Two of these stand 33 mm apart in a height gauge and guide its slider, one measured and one driven through racks that face each other. Measured up from its foot, each stands in a 15 mm bore, 22 mm deep, on a floor with an M6 screw coming up and a 2 mm pin standing 2 mm proud, 5.5 mm from the axis and opposite the rack; runs in bushes bored 15.00 or 15.03 mm; meshes with module 0.5, 20 degree pinions whose centres travel from 52.7 to 388.3 mm, with the pitch line 6.5 mm from the axis; and at 422 mm carries a strut with a 12 mm bore, 20 mm deep. It bears a 29 N friction pad or a 300 N lock pad and 41 N at the teeth, in oil and fine chips, and 6,000 are made a year.

Bushes, pads and pinions all rub on this bar, so it needs a hard, true surface. It is turned from 42CrMo4 that is already tempered, since heat after cutting a rack along one side would bend a piece 442 mm long. The rack is then cut, the round ground and the surface hard-chromed.

The bare diameter is 14.96 mm. Chrome of 10 µm brings it to 14.98 mm, which leaves 0.02 mm in the tighter bush. The teeth are cut into a flat 7 mm from the axis, from 50 to 399 mm above the foot, so the pinions stay in mesh over their whole travel. Each gap is 0.08 mm wider than half the pitch, of which the plating takes about 0.02 mm.

The foot has an M6 thread 14 mm deep and a 2.02 mm hole that slips over the pin, so the rack can face only one way. At the top, an 11.98 mm spigot leaves a shoulder on which the strut rests. The spigot is masked from the chrome, which would bring it to 12.00 mm and leave no play in the strut's bore. Both holes in the foot are plugged for the bath, since chrome at the mouth would close the 2.02 mm one to 2.00 mm, and it would no longer slip over the pin.

The model, in CadQuery:

```python
"""Column. The origin lies on its axis, 24 above the foot. The ends of the rack's teeth are broken 0.2 on the mill"""

from math import pi, radians, tan
import cadquery as cq

HEIGHT = 475
COLUMN_D = 15
SPIGOT_D = 12
BASE_H = 45
SEAT_DEPTH = 22
PIN_D = 2
PIN_OUT = 2
SLIP = 0.02
FOOT_PIN = -5.5  # opposite the rack, which it turns to face the pinions
RING_H = 2
STRUT_H = 30
STRUT_Z = HEIGHT - STRUT_H
FOOT_L, HEAD_L, COLUMN_TAP = SEAT_DEPTH + RING_H, 20, 14  # the ends in base and strut
COLUMN_Z = BASE_H + RING_H
COLUMN_L = STRUT_Z - COLUMN_Z
COLUMN_BARE = COLUMN_D - 0.04  # hard chrome takes up half of this play
COLUMN = [(COLUMN_BARE, FOOT_L + COLUMN_L), (SPIGOT_D - 0.02, HEAD_L)]  # turned pieces: (diameter, length)
RACK_M = 0.5
RACK_FLAT = 7
RACK_FROM = 26
RACK_GAPS = 223
RACK_BACKLASH = 0.08
RACK_PITCH, RACK_LINE, RACK_ROOT = pi * RACK_M, RACK_FLAT - RACK_M, RACK_FLAT - 2.25 * RACK_M


def half_gap(x):
    return RACK_PITCH / 4 + RACK_BACKLASH / 2 + (x - RACK_LINE) * tan(radians(20))


(body_d, body_l), (head_d, head_l) = COLUMN
foot = cq.Workplane("XY", origin=(0, 0, -FOOT_L))
head = (
    cq.Workplane("XY", origin=(0, 0, COLUMN_L))
    .circle(head_d / 2)
    .extrude(head_l)
    .faces(">Z")
    .edges()
    .chamfer(0.4)
)
flat = cq.Workplane("YZ", origin=(RACK_FLAT, 0, 0)).rect(2 * COLUMN_D, 2 * HEIGHT).extrude(COLUMN_D)

out = RACK_FLAT + 0.2
gaps = cq.Workplane("XZ")
for k in range(RACK_GAPS):
    z = RACK_FROM + k * RACK_PITCH
    gaps = gaps.polyline(
        [(x, z + side * half_gap(x)) for x, side in ((RACK_ROOT, -1), (out, -1), (out, 1), (RACK_ROOT, 1))]
    ).close()
gaps = gaps.extrude(COLUMN_D / 2, both=True)

result = (
    foot.circle(body_d / 2)
    .extrude(body_l)
    .faces("<Z or >Z")
    .edges()
    .chamfer(0.4)
    .union(head)
    .cut(flat)
    .cut(gaps)
    .cut(foot.circle(3).extrude(COLUMN_TAP))  # M6
    .cut(foot.circle(2.5).extrude(COLUMN_TAP + 3))
    .cut(foot.center(FOOT_PIN, 0).circle((PIN_D + SLIP) / 2).extrude(PIN_OUT + 1))
)
```
